Design the part that takes torque from a sliding coupling to the 3 mm square crank shaft of a toy cat, and that also carries this end of the shaft in the gearbox. Taking the toy's middle plane as zero, the coupling is a ring with a hexagonal hole 8.8 mm across flats; it sits from 3.5 to 5.9 mm and must be free to back off by 1 mm against a spring of 10.6 mm inside and 11.8 mm outside diameter, which needs a seat at 12 mm. The bearing is a hole of 8.2 mm, narrowing to 8.1, between 13.5 and 18.6 mm; neighbours on the shaft stand at 2.6 and 18.9 mm, the torque reaches 0.3 N m at 54 rpm, and 100,000 are made a year.

Three jobs follow one another along the shaft, so the part has three steps, moulded in one piece of acetal for low friction in the bearing.

- **Hexagon:** 8.7 mm across flats at the flange and 8.5 at its end, through draft. The coupling slides on it freely. Its corners measure 10.05 mm, so the 10.6 mm spring passes over them.
- **Flange:** 13.6 mm across and 1.4 thick, enough to seat the whole spring. It stops 0.1 mm short of the bearing's face.
- **Journal:** 8 mm across with 0.6 degrees of draft, like the hole it runs in.

The square hole is straight, at 3.05 mm, only from 12 to 18.9 mm, and opens toward the coupling's end so that the core pin releases. That land carries the torque: 300 N mm / (4 x 6.9 x 1.5 x 0.75 mm) is about 10 MPa on average. The mould parts at the flange.

CAD program (FreeCAD, mm):

```python
"""Drive hub."""

import math
import FreeCAD as App
import Part
from FreeCAD import Vector

DRAFT = 0.6
LEAD = 0.3  # chamfers that lead pins and spigots in
SELECTOR_HALF = 2.5
COUPLING = (14.4, 2.4)
HEXAGON = 8.6  # across flats, where the couplings slide
FLANGE_Z = (12, 13.4)  # spring seats on the crank
SQUARE = (3, 52)  # crank shaft, of bright drawn key steel
HUB_JOURNAL = 8
ECCENTRIC_Z = (18.9, 20.3, 27.2)  # flange, cam, end


def post(d, z0, z1, draft=DRAFT, lead=LEAD):
    """A round boss, d across at z0, that narrows toward z1. lead: a chamfer at the boss's tip."""
    height = z1 - z0
    radius = lambda h: d / 2 - h * math.tan(math.radians(draft))
    shank = Part.makeCone(radius(0), radius(height - lead), height - lead, Vector(0, 0, z0))
    tip = Part.makeCone(radius(height - lead), radius(height) - lead, lead, Vector(0, 0, z1 - lead))
    return shank.fuse(tip)


def pad(outline, across, z0, z1, draft=DRAFT):
    """A boss or pocket with the outline, so far across flats at z0, that narrows toward z1."""
    end = across - 2 * abs(z1 - z0) * math.tan(math.radians(draft))
    return Part.makeLoft([outline(across, z0), outline(end, z1)], True, True)


def square(size, z):
    h = size / 2
    corners = [Vector(-h, -h, z), Vector(h, -h, z), Vector(h, h, z), Vector(-h, h, z)]
    return Part.makePolygon(corners + corners[:1])


def hexagon(across, z):
    r = across / 2 / math.cos(math.radians(30))
    corners = [Vector(r * math.cos(math.radians(a)), r * math.sin(math.radians(a)), z) for a in range(0, 360, 60)]
    return Part.makePolygon(corners + corners[:1])


def square_bore(body, land, z0):
    """The hole for the crank shaft: straight along its land, and opening toward an end that lies beyond it; here the coupling's end alone."""
    size = SQUARE[0] + 0.05
    straight = Part.makeBox(size, size, land[1] - land[0], Vector(-size / 2, -size / 2, land[0]))
    mouth = size + 2 * (land[0] - z0) * math.tan(math.radians(DRAFT))
    return body.cut(straight).cut(pad(square, mouth, z0, land[0]))


def coupling_seat():
    """The hexagon that a coupling slides on, and the flange for its spring."""
    seat = pad(hexagon, HEXAGON + 0.1, FLANGE_Z[0], SELECTOR_HALF + 0.1)
    flange = Part.makeCylinder((COUPLING[0] - 0.8) / 2, FLANGE_Z[1] - FLANGE_Z[0], Vector(0, 0, FLANGE_Z[0]))
    return seat.fuse(flange)


part = coupling_seat()
part = part.fuse(post(HUB_JOURNAL, FLANGE_Z[1], ECCENTRIC_Z[0])).removeSplitter()
part = square_bore(part, (FLANGE_Z[0], ECCENTRIC_Z[0]), SELECTOR_HALF)

result = part.removeSplitter()
Part.show(result)
```
